The rear axle of a 46.5 t loader rocks about a lengthwise axis under the frame. Something has to end that swing at 8° each way, before the tyres reach the bodywork.

Take the axle's centre as datum. Its tube is 300 mm in diameter and runs across the machine. On each side a frame rail, 40 mm thick, stands with its faces 510 and 550 mm from the middle. The rail has a notch over the tube; the notch's top edge lies 275 mm above the datum and is flat for 430 mm.

In the worst case the whole rear axle load, 265 kN, stands on one wheel 1,095 mm out. That presses about 530 kN on the stop. Grit and water get everywhere. We need 240 a year.

The simplest stop is a block that fills part of the notch, in line with the rail, so the blow goes straight into the rail's plane. I plasma-cut it from the same 40 mm S355 and weld it under the notch's top edge.

Its height follows from the tilt. At 8° the tube's upper side, at the rail's outer face, stands 150/cos 8° + 550 × tan 8° = 228.8 mm above the datum. The block fills the rest up to 275, so it is 46 mm high.

The tilted tube touches the lower edge at one spot, at the rail's outer face, which will bed in. Through the block's 46 mm the force spreads to about 90 mm at the rail: 530 kN over 90 × 40 mm is 147 MPa on average. Bending comes on top. At about 700 MPa, twice the yield point, the spot beds in some 3 mm deep and 20 mm wide across the plate, and its pressure centres 12 mm outside the rail's middle. The force leans 8° inward, which takes back 46 × tan 8° = 6 mm. The other 6 mm raise the peak to 147 × (1 + 6 × 6/40) = 280 MPa, below the 345 MPa at which S355 of this thickness yields. The length of 240 mm leaves weld beyond that on both sides, and stays on the flat part of the notch, clear of the rounded corners. A plain rectangle would need no more than its outline cut, but it would not hold. The block lies flush with the rail, so a fillet finds no corner, and a seam on square edges reaches only a few of the 40 mm. So the top edge has a 45° bevel from each face, 19 mm deep, for a weld through the full thickness. The 2 mm nose left between the bevels sits against the notch and sets the block's height. Once the first side is welded, the root is ground out from the second side down to sound metal, and then that side is filled.

CAD program (CadQuery, mm):

```python
"""Axle stop.

x runs along the machine from the axle's centre, z through the rail's thickness.
y is the height above the ground, so the axle's centre lies at y = AXLE_Z.
"""

import math
import cadquery as cq

ROCK = 8
AXLE_Z = 965
AXLE_TUBE_D = 300
RAIL_Y = 510
RAIL_T = 40
NOTCH_Z = 1240
BEVEL = 19  # at 45 degrees from each face, for a full-depth weld to the rail; it leaves a 2 mm nose

RAIL_OUT = RAIL_Y + RAIL_T
STOP_Z = AXLE_Z + AXLE_TUBE_D / 2 / math.cos(math.radians(ROCK)) + RAIL_OUT * math.tan(math.radians(ROCK))

stop = (
    cq.Workplane("XY", origin=(0, STOP_Z, 0))
    .box(240, NOTCH_Z - STOP_Z, RAIL_T, centered=(True, False, False))
    .faces(">Y").edges("|X").chamfer(BEVEL)  # both long edges at the top
)

result = stop
```
